Each side port of a small three-way ball valve is closed by a screwed-in fitting that takes a gas pipe and also backs up the ball's PTFE seat. There are two per valve, 600 a year. Depths count from the valve body's flat end face.

- Body: thread M14 × 1, to 8 deep, behind a counterbore 15 across and 2 deep. An O-ring 12.5 × 1.5 seals there.
- Seat: 11 outside, 4.5 bore, its back 7.5 deep. The whole back, with the small O-ring let into it, needs a flat face to bear on.
- The seat's preload must not depend on how hard the fitting is tightened.
- Outer end: takes a male 1/8 NPT with PTFE tape, hand-tight at 4.8 and home at 7.
- Vacuum to 1 bar; dry gases, including oxygen, so no oil left inside.

Tightening must not set the preload, so a shoulder does: it lands on the body's face just as the nose, 7.5 long, reaches the seat. The nose is flat and 11 across, the seat's full width, and chamfers out to the thread over 1.5.

The part is turned from 17 mm hexagon in C360 brass, which threads cleanly and needs no milled flats. It is degreased afterwards for oxygen.

Under the shoulder a neck 12.6 across and 2 long carries the O-ring. In the 15 counterbore that leaves 1.2 for a 1.5 cord, a squeeze of 20%, and the seal lies outside the thread.

The hexagon is 12.5 long. Its pipe port is tapped parallel for 8.5, so the male taper is home at 7 before it runs out of thread, and is drilled to 10.5. That stops 2 short of the shoulder and leaves the neck solid but for the 4.5 gas bore.

The part in OpenSCAD (millimetres):

```openscad
// Valve end. Presses a seat on the ball. Its shoulder is z = 0, and the neck under it carries the body's O-ring.

$fn = 96;

NPT_D = 10.3;
NPT_DRILL = 9;
NPT_TAPPED = 8.5;
NPT_DRILLED = 10.5;
NIPPLE_BORE = 4.5;
VALVE_L = 30;
SEAT_D = 11;
SEAT_TO = 7.5;
END_THREAD = 14;
END_AF = 17;
END_HEX = 12.5;
END_NOSE = 1.5;
END_L = VALVE_L / 2 - SEAT_TO;
END_NECK_D = 12.6;
END_NECK_L = 2;

eps = 0.01;

// A length of hexagon bar with its corners chamfered.
module hexagon(af, z0, z1, bevel = 30) {
    r = af * 0.59;
    drop = af * 0.11 * tan(bevel);
    intersection() {
        translate([0, 0, z0])
            linear_extrude(z1 - z0)
                circle(r = af / 2 / cos(30), $fn = 6);
        rotate_extrude()
            polygon([
                [0, z0], [af * 0.48, z0], [r, z0 + drop],
                [r, z1 - drop], [af * 0.48, z1], [0, z1]
            ]);
    }
}

// Takes a male 1/8 NPT with PTFE tape. Goes down from z = 0.
module pipe_port() {
    translate([0, 0, -NPT_TAPPED])
        cylinder(d = NPT_D, h = NPT_TAPPED + eps);
    translate([0, 0, -NPT_DRILLED])
        cylinder(d = NPT_DRILL, h = NPT_DRILLED + eps);
}

module valve_end() {
    r = END_THREAD / 2;
    neck = END_NECK_D / 2;
    nose = SEAT_D / 2;
    tip = -END_L;
    difference() {
        union() {
            hexagon(END_AF, 0, END_HEX);
            rotate_extrude()
                polygon([
                    [0, tip], [nose, tip], [r, tip + END_NOSE], [r, -END_NECK_L],
                    [neck, -END_NECK_L], [neck, eps], [0, eps]
                ]);
        }
        translate([0, 0, END_HEX])
            pipe_port();
        translate([0, 0, tip - eps])
            cylinder(d = NIPPLE_BORE, h = END_HEX - tip + 2 * eps);
    }
}

valve_end();
```
